Background: a two-phase stepper motor has a stator stacked from sheets, 82.5 mm long within 0.25. This is the repeated sheet, nominally 164 a motor, 8.2 million a year.

Requirements, from the motor's axis:
- Rotor 52 mm across with 50 teeth; air gap 0.1 mm after finishing; steps of 1.8° from eight coils.
- Each coil has four layers of 0.94 mm wire, at most seven turns wide, over a 0.25 mm lining. The winding needle needs 2.5 mm at the slot mouth.
- Flux alternates at up to 833 Hz.
- The stack is the motor's outside, within 86 mm square. Bolt heads 10 mm across pass its corners, 34.8 mm from both centre lines.
- Four M4 screws pass at 25 and 38.5 mm from the centre lines, repeated every quarter turn.
- End insulators locate with lugs 3 mm wide, reaching 39.7 mm out behind each slot.
- The stack must hold together before it is clamped.

Millions of flat, accurate sheets mean a progressive die. M400-50A at 0.5 mm limits eddy currents at 833 Hz, and 165 sheets of nominal thickness make the stack. Its 0.25 mm allows an error of only 1.5 microns a sheet, and strip varies by more, so the die gauges the strip and adds or drops sheets.

Eight poles stand 45° apart. That is 6.25 rotor pitches of 7.2°, so neighbouring poles differ by a quarter pitch, one 1.8° step. Six teeth fit on each pole and leave a 2.8 mm mouth for the needle. Poles are 10 mm wide. Slots run out to a radius of 38.7 mm, which leaves 4.5 mm of yoke at the flats of the 85.6 mm outline. That is less than half a pole's width, the price of room for copper.

The corner channels have a 5.5 mm radius centred on the bolts, so a 10 mm head clears by 0.5 mm. Notches 3.2 mm wide and 1.1 deep take the insulators' lugs.

Eight half-sheared pegs, 2 mm across and 0.25 high, grip in the next sheet. The bore is finished as a stack, because single sheets could not hold a 0.1 mm gap. The die punches it at 52.1 mm, which leaves 0.05 mm a side to take off. Punched at the finished 52.2 mm it would have no stock, and truing the stack would widen the gap past 0.1 mm.

The part in build123d (millimetres):

```python
"""Stator lamination."""

from math import cos, radians, sin
from build123d import *

FRAME = 86  # NEMA 34
SHEET = 0.5
STATOR_W = 85.6
CHANNEL_W = 13.5  # corner channels that clear the mounting bolts
CHANNEL_R = 5.5
LOBE_R = 3.5
SEAM_AT, SEAM_R, SEAM_DEPTH = 16.5, 0.8, 0.3  # two fine grooves along each flat
TIE_AT = (25, 38.5)
TIE_HOLE = 4.5
ROTOR_D, AIR_GAP = 52, 0.1
BORE_D = ROTOR_D + 2 * AIR_GAP  # as finished in the stack
BORE_STOCK = 0.05  # a side, left by the die for finishing
TEETH, TOOTH_SHARE = 50, 0.4
TOOTH_PITCH = 360 / TEETH
STATOR_TOOTH_H = 1.25
POLES, POLE_TEETH, POLE_W = 8, 6, 10
POLE_PITCH = 360 / POLES
SHOE_ANGLE = (POLE_TEETH - 1 + TOOTH_SHARE) * TOOTH_PITCH / 2
SHOE_R, YOKE_R, SLOT_CORNER_R = 28.8, 38.7, 0.5
LOCK_D, LOCK_H, LOCK_GRIP = 2, 0.25, 0.02  # half-sheared interlocks
STATOR_LOCK_R = 42
LUG_NOTCH_W, LUG_NOTCH_DEPTH, LUG_NOTCH_R = 3.2, 1.1, 0.3  # behind each slot, for the lugs of the end insulators
BASE = (Align.CENTER, Align.CENTER, Align.MIN)
QUARTERS = (0, 90, 180, 270)


def turned(point, angle):
    """A point of the plane, turned about the origin."""
    x, y = point
    a = radians(angle)
    return x * cos(a) - y * sin(a), x * sin(a) + y * cos(a)


def polar(radius, angle):
    return turned((radius, 0), angle)


TIE_HOLES = [turned(TIE_AT[::-1], a) for a in QUARTERS]
SPARE_HOLES = [turned(TIE_AT, a) for a in QUARTERS]
POLE_ANGLES = [k * POLE_PITCH for k in range(POLES)]
SLOT_ANGLES = [a + POLE_PITCH / 2 for a in POLE_ANGLES]
STATOR_LOCKS = [polar(STATOR_LOCK_R, a) for a in SLOT_ANGLES]


def body_outline(grow=0.0):
    """The stator's square outline, with its four corner channels."""
    half = STATOR_W / 2 + grow
    wall = half - CHANNEL_W
    with BuildSketch() as outline:
        Rectangle(2 * half, 2 * wall)
        Rectangle(2 * wall, 2 * half)
        fillet([v for v in outline.vertices() if max(abs(v.X), abs(v.Y)) < half - 1], CHANNEL_R - grow)
        fillet([v for v in outline.vertices() if abs(abs(v.X) + abs(v.Y) - half - wall) < 0.01], LOBE_R + grow)
    return outline.sketch


def groove_width(diameter):
    return diameter * sin(radians(TOOTH_PITCH * (1 - TOOTH_SHARE) / 2))


def slot_shape(inset=0.0):
    """One winding slot about the y axis, between two poles, without its opening."""
    with BuildSketch() as slot:
        Circle(YOKE_R - inset)
        Circle(SHOE_R + inset, mode=Mode.SUBTRACT)
        apex = (POLE_W / 2 + inset) / sin(radians(POLE_PITCH / 2))
        with Locations((0, apex)):
            Polygon((0, 0), polar(FRAME, 90 - POLE_PITCH / 2), polar(FRAME, 90 + POLE_PITCH / 2), align=None, mode=Mode.INTERSECT)
        if inset < SLOT_CORNER_R:
            fillet(slot.vertices(), SLOT_CORNER_R - inset)
    return slot.sketch


SLOT_OPENING = BORE_D * sin(radians(POLE_PITCH / 2 - SHOE_ANGLE))


def slot_window():
    """What is punched for one slot: the slot, its opening to the bore, and the notch for the insulators' lugs."""
    with BuildSketch() as window:
        add(slot_shape())
        with Locations((0, SHOE_R)):
            Rectangle(SLOT_OPENING, 2 * (SHOE_R - ROTOR_D / 2 + SHEET))
        with Locations((0, YOKE_R)):
            RectangleRounded(LUG_NOTCH_W, 2 * LUG_NOTCH_DEPTH, LUG_NOTCH_R)
    return window.sketch


def toothed_bore(bore=BORE_D):
    """The stator's bore, with five grooves between the six teeth of each pole."""
    width = groove_width(BORE_D)
    grooves = [pole + (k - (POLE_TEETH - 2) / 2) * TOOTH_PITCH for pole in POLE_ANGLES for k in range(POLE_TEETH - 1)]
    with BuildSketch() as window:
        Circle(bore / 2)
        with Locations(*[Rot(0, 0, a) * Pos(BORE_D / 2 + STATOR_TOOTH_H - width, 0) for a in grooves]):
            Rectangle(2 * width, width)
    return window.sketch


def stator_outline():
    with BuildSketch() as outline:
        add(body_outline())
        with Locations(*[turned((x, STATOR_W / 2 + SEAM_R - SEAM_DEPTH), a) for a in QUARTERS for x in (-SEAM_AT, SEAM_AT)]):
            Circle(SEAM_R, mode=Mode.SUBTRACT)
    return outline.sketch


def stator_blank():
    with BuildSketch() as blank:
        add(stator_outline())
        add(toothed_bore(BORE_D - 2 * BORE_STOCK), mode=Mode.SUBTRACT)
        with PolarLocations(0, POLES, POLE_PITCH / 2):
            add(slot_window(), mode=Mode.SUBTRACT)
        with Locations(*TIE_HOLES, *SPARE_HOLES):
            Circle(TIE_HOLE / 2, mode=Mode.SUBTRACT)
    return blank.sketch


blank = stator_blank()
locks = STATOR_LOCKS
last = False

with BuildPart() as sheet:
    extrude(blank, SHEET)
    with Locations(*locks):
        Cylinder(LOCK_D / 2, SHEET if last else LOCK_H, align=BASE, mode=Mode.SUBTRACT)
    if not last:
        with Locations(*[(x, y, SHEET) for x, y in locks]):
            Cylinder((LOCK_D + LOCK_GRIP) / 2, LOCK_H, align=BASE)

result = sheet.part
```
